At the end of each closing stroke a lever drives a shock absorber, which takes up to 21 J in 11.5 mm. Design the holder that fixes this absorber to the back of the mechanism's rear plate.

Datum: the plate's back face and the front end of the absorber's body. The absorber's axis runs parallel to the plate, 17 mm off it. The body is 79 mm long and threaded M20 × 1.5 from 3 to 71 mm; a lock nut, 24 mm across flats and 6 mm high, comes with it. The lever's nose comes to 11 mm in front of the body. The plate is 6 mm steel and can be reached from its other side. The tank wall stands 54 mm behind it.

The thrust averages 21 J / 11.5 mm = 1.8 kN and may peak at 3 kN, an estimate to be tested. It points away from the lever. 2,000 holders a year, indoors.

The thrust acts 17 mm off the plate, so it both shoves the holder along and tips it up at the lever's end. Dowels take the first, screws the second.

Two 6 mm dowels share the peak: 1.5 kN / (6 × 6 mm) = 42 MPa on the block. The two M6 sit near the front face, where tipping lifts the block. They are 19 mm from the rear edge and carry 3 kN × 17 / 19 / 2 = 1.3 kN each.

That load suits a plain block of S235, 25 × 45 × 32 mm, sawn off flat bar, faced and zinc plated. The absorber screws through the whole 25 mm, so its position can be set, and its nut locks against the rear face. The thread is cut from that face, which keeps the two square. The 45 mm width leaves room for the screws beside the thread, and 5 mm of steel remain above it.

The model, in FreeCAD:

```python
"""Damper block. z = 0 lies on the plate's back face, and z runs away from the plate.
x = 0 is the block's front face, 3 mm behind the front end of the absorber's body; x runs away from the lever."""

import math
import FreeCAD as App
import Part
from FreeCAD import Vector

G14, G14_PITCH = 13.16, 1.337  # pipe thread G1/4
ABSORBER_D = 20
ABSORBER_AXIS = 17
BUFFER_TAP = 13
DOWEL_D = 6
DOWEL_DEPTHS = (7, 8)
DAMPER_BLOCK, DAMPER_SCREWS, DAMPER_DOWELS = (25, -22.5, 22.5, 32), [(6, -16), (6, 16)], [(18, -10), (18, 10)]
THREADS = {3: (0.5, 2.5), 4: (0.7, 3.3), 5: (0.8, 4.2), 6: (1, 5), 8: (1.25, 6.8), 10: (1, 9), G14: (G14_PITCH, 11.8), 20: (1, 19)}  # pitch, tap drill
DRILL_POINT = 140


def revolved(*points):
    """Solid from a half section (radius, z) revolved about Z."""
    outline = [Vector(r, 0, z) for r, z in points]
    half = Part.Face(Part.makePolygon(outline + outline[:1]))
    return half.revolve(Vector(0, 0, 0), Vector(0, 0, 1), 360)


def tapped(d, face, depth, *places):
    """Blind thread from the face at that height, downward if depth is negative. The tap drill runs on for three pitches."""
    (pitch, core), up = THREADS[d], math.copysign(1, depth)
    floor = abs(depth) + 3 * pitch
    tip = floor + core / 2 / math.tan(math.radians(DRILL_POINT / 2))
    hole = revolved(*[(r, face + up * z) for r, z in ((0, 0), (d / 2 + 0.3, 0), (d / 2, 0.3), (d / 2, abs(depth)), (core / 2, abs(depth)), (core / 2, floor), (0, tip))])
    return [hole.translated(Vector(x, y, 0)) for x, y in places]


sizes = DAMPER_BLOCK
screws = DAMPER_SCREWS
dowels = DAMPER_DOWELS

(length, left, right, high), (reamed, drilled), core = sizes, DOWEL_DEPTHS, DOWEL_D / 2 - 0.1
tip = drilled + core / math.tan(math.radians(DRILL_POINT / 2))

holder = Part.makeBox(length, right - left, high, Vector(0, left, 0))
holder = holder.cut(Part.makeCylinder(ABSORBER_D / 2, length, Vector(0, 0, ABSORBER_AXIS), Vector(1, 0, 0)))
for hole in tapped(6, 0, BUFFER_TAP, *screws):
    holder = holder.cut(hole)
seat = revolved((0, 0), (DOWEL_D / 2, 0), (DOWEL_D / 2, reamed), (core, reamed), (core, drilled), (0, tip))
for x, y in dowels:
    holder = holder.cut(seat.translated(Vector(x, y, 0)))

result = holder
Part.show(result)
```
